- Job: one of four bolts that clamp a servo motor's rear bracket and housing to its front bracket.
- Distances run forward from the face under the head. Spring washer, 5.1 x 8.8 mm: 0 to 1.6. Aluminium rear bracket, 5.5 mm hole: to 5.1. Aluminium housing, 6 mm hole: to 117.1. Then an M5 thread in cast aluminium, open at the motor's mounting face at 132.6, which nothing may pass.
- The bracket's edge is 6.8 mm from the bolt's axis. The tool comes from behind.
- Together the four must hold 21.6 N m about the motor's axis by friction, at a mean radius of 60 mm.
- The motor warms from 20 to 100 °C, and aluminium grows more than steel.
- Oily workshop air.
- 80,000 a year.

The length follows from the stack: 130 mm puts 12.9 mm of thread into the aluminium, 2.6 diameters, and stops 2.6 mm short of the mounting face.

Tightened to 2.5 N m, each bolt pulls about 2.5 / (0.2 × 0.005) = 2,500 N. Four of them hold 4 × 2,500 × 0.15 × 0.06 = 90 N m, well over 21.6. The pull grows as the motor warms: at 100 °C the 115.5 mm of aluminium outgrows the steel by 0.1 mm, which adds about 2,800 N. The total of 5,300 N over 14.2 mm² is 373 MPa, against 640 MPa for class 8.8.

Boron steel 23MnB4 is headed in two blows, thread-rolled, hardened and blackened. The 4.5 mm shank is the size from which an M5 thread is rolled, so the blank needs no turning. The 8.5 mm head matches the washer and takes a 4 mm hexagon key.

CAD program (CadQuery, mm):

```python
"""Body bolt. The face under its head lies on z = 0, and forward is -z."""

import math
import cadquery as cq

BOLT_L, BOLT_THREAD, BOLT_SHANK = 130, 22, 4.5  # M5, made to this length, torqued to 2.5 N m
BOLT_HEAD_D, BOLT_HEAD_H, BOLT_KEY, BOLT_SOCKET = 8.5, 5, 4, 2.8


def bolt_corners(thread):
    """The body bolt's outline (r, z), with this diameter along its thread."""
    shank, head, run_out = BOLT_SHANK / 2, BOLT_HEAD_D / 2, BOLT_THREAD - BOLT_L
    return [(0, -BOLT_L), (shank - 0.35, -BOLT_L), (thread / 2, 0.6 - BOLT_L), (thread / 2, run_out - 0.25), (shank, run_out), (shank, -0.2), (shank + 0.2, 0),
            (head, 0), (head, BOLT_HEAD_H - 0.4), (head - 0.4, BOLT_HEAD_H), (0, BOLT_HEAD_H)]


bolt = (
    cq.Workplane("XZ")
    .polyline(bolt_corners(5))
    .close()
    .revolve(360, (0, 0, 0), (0, 1, 0))
    .faces(">Z")
    .workplane(origin=(0, 0, BOLT_HEAD_H))
    .polygon(6, BOLT_KEY / math.cos(math.pi / 6))
    .cutBlind(-BOLT_SOCKET)
)

result = bolt
```
